Lugs hold the 1.5 mm side panels of a cabinet along their front and rear edges only, so the upper and lower edges need stiffening against a foam strip that is squeezed from 13 to 8.5 mm and pushes them outward. Measured inward from the frame's upper or lower edge, the strip lies from 24 to 42 mm and the frame's rail ends at 45 mm; at the bottom the floor's top is at 46.5 mm and another part on the panel begins at 68 mm, and the corner posts leave 675 mm between them. The panel's own edge has a fold 9 mm deep; the cabinet stands in a dusty, splashed room and must stay sealed to IP54, and 1,200 stiffeners are needed a year.

What keeps a long panel edge straight is depth square to the sheet. I use an angle whose web stands 25 mm into the cabinet, just inside the frame's rail. The web alone has 1.5 × 25³ / 12 = 1,950 mm⁴, against 1.5 × 9³ / 12 = 91 mm⁴ for the panel's own fold.

The web stands 50 mm from the frame's edge. That is 8 mm from the foam, close to the push that it has to carry, yet 5 mm clear of the rail and 3.5 mm clear of the floor. The foot is 15 mm wide and points away from the foam; turned the other way it would lie under the strip. It ends at 65 mm, before the next part.

A length of 665 mm leaves 5 mm to each post.

The angle is laser cut from 1.5 mm DC01 and folded once. Its foot is spot welded to the panel, and both are powder coated together.

The model, in CadQuery:

```python
"""Side rib. Keeps the upper or lower edge of a side panel down on its gasket."""

import cadquery as cq

SHEET = 1.5
RIB_FOOT = 15
SIDE_RIB = (665, 25)


def rib(depth, length):
    """An angle with its heel on the z axis. The foot, along x, is spot welded to a sheet; the web stands along y."""
    return (
        cq.Workplane("XY")
        .workplane(offset=-length / 2)
        .polyline([(0, 0), (RIB_FOOT, 0), (RIB_FOOT, SHEET), (SHEET, SHEET), (SHEET, depth), (0, depth)])
        .close()
        .extrude(length)
        .edges(cq.selectors.NearestToPointSelector((SHEET, SHEET, 0)))
        .fillet(SHEET)
        .edges("|Z and <X and <Y")
        .fillet(2 * SHEET)
    )


result = rib(SIDE_RIB[1], SIDE_RIB[0])
```
